Two fin servos and their controller mount on a bulkhead in a vehicle's dry tail. Coordinates are in mm from the hull axis, x to starboard and y up.

- Aft face bolts to a ring with four M4 threads on radius 62, from 45°. The housing around it has a 140 bore.
- Servo bracket on the forward face: M4 threads at (-20.75, -20.75), (-44.5, -20.75) and (-20.75, -44.5).
- Two links pass through, 4 × 10 in section. One is at x -22.5 and moves between y 17.5 and 31; the other mirrors it across x = y.
- Each link has a 28 wide crosspiece that must stop against the plate's aft face, with 147 N. The other way, the servo's crank must stop against the forward face, also with 147 N. One crank lies between x -20 and -16 and touches at y 22.5; the other mirrors it across x = y.
- Controller on the forward face: four M3 male stand-offs at (±35, ±35).
- Another M3 stand-off aft at (39, 20).
- A motor lead passes near (19, 19), with an 18 × 10 plug end-on.
- 12 a year.

A flat disc can hold all of this: 136 mm across, which leaves 2 mm a side in the housing. It is laser cut from 5 mm 6061-T6, drilled, tumbled and anodised.

Each link gets a 17 × 7 mm slot. That leaves 1.5 mm beside its 4 mm thickness and at least 1.5 mm at the ends of its sideways travel. The slot is much narrower than the 28 mm crosspiece, so the plate itself is the end stop. The other way, the crank lands beside the slot, on 3 mm of its 4 mm thickness.

For the 147 N stop load, take only a 30 mm strip across the 124 mm screw circle: 147 × 124 / 4 / 125 = 36 MPa. The real disc is stiffer. The 5 mm thickness also gives ten turns of M3 thread for the stand-offs.

A 30 mm round window passes the motor plug, whose diagonal is 21 mm. The bracket and ring screws use clearance holes.

CAD program (CadQuery, mm):

```python
"""Servo plate."""

import cadquery as cq

CONTROLLER_PITCH = 70
YOKE_IN = 25
LEVER = 26
LINK_T = 4
PIN_SHOULDER = 5
HORN_AT = PIN_SHOULDER - YOKE_IN
SERVO_W = 33.5
PLATE_R, PLATE_T, PLATE_SCREW_R = 68, 5, 62
POST_T = 8
POST_SCREW_REACH = 44.5
CABLE_WINDOW_AT = (19, 19)
CABLE_WINDOW_D = 30
LEAD_POST_AT = (39, 20)
CLEARANCE = {2.5: 2.9, 3: 3.4, 4: 4.5, 5: 5.5, 6: 6.6, 8: 9}

POST_FACE = -SERVO_W / 2
POST_MIDDLE = POST_FACE - POST_T / 2
POST_SCREWS_AT = [(POST_MIDDLE, POST_MIDDLE), (-POST_SCREW_REACH, POST_MIDDLE), (POST_MIDDLE, -POST_SCREW_REACH)]

plate = (
    cq.Workplane("XY")
    .circle(PLATE_R)
    .extrude(PLATE_T)
    .faces(">Z")
    .workplane(origin=(0, 0, PLATE_T))
    .pushPoints([CABLE_WINDOW_AT])
    .hole(CABLE_WINDOW_D)
    .polarArray(PLATE_SCREW_R, 45, 360, 4)
    .hole(CLEARANCE[4])
    .pushPoints(POST_SCREWS_AT)
    .hole(CLEARANCE[4])
    # M3 threads, at their full diameter
    .rarray(CONTROLLER_PITCH, CONTROLLER_PITCH, 2, 2)
    .hole(3)
    .pushPoints([LEAD_POST_AT])
    .hole(3)
)

# ways for the links: elevator, rudder
link_at, lever_at = HORN_AT - PIN_SHOULDER / 2, LEVER - 1.5
for x, y, length, width in [(link_at, lever_at, LINK_T + 3, 17), (lever_at, link_at, 17, LINK_T + 3)]:
    way = (
        cq.Workplane("XY")
        .center(x, y)
        .rect(length, width)
        .extrude(PLATE_T)
        .edges("|Z")
        .fillet(2.5)
    )
    plate = plate.cut(way)

result = plate
```
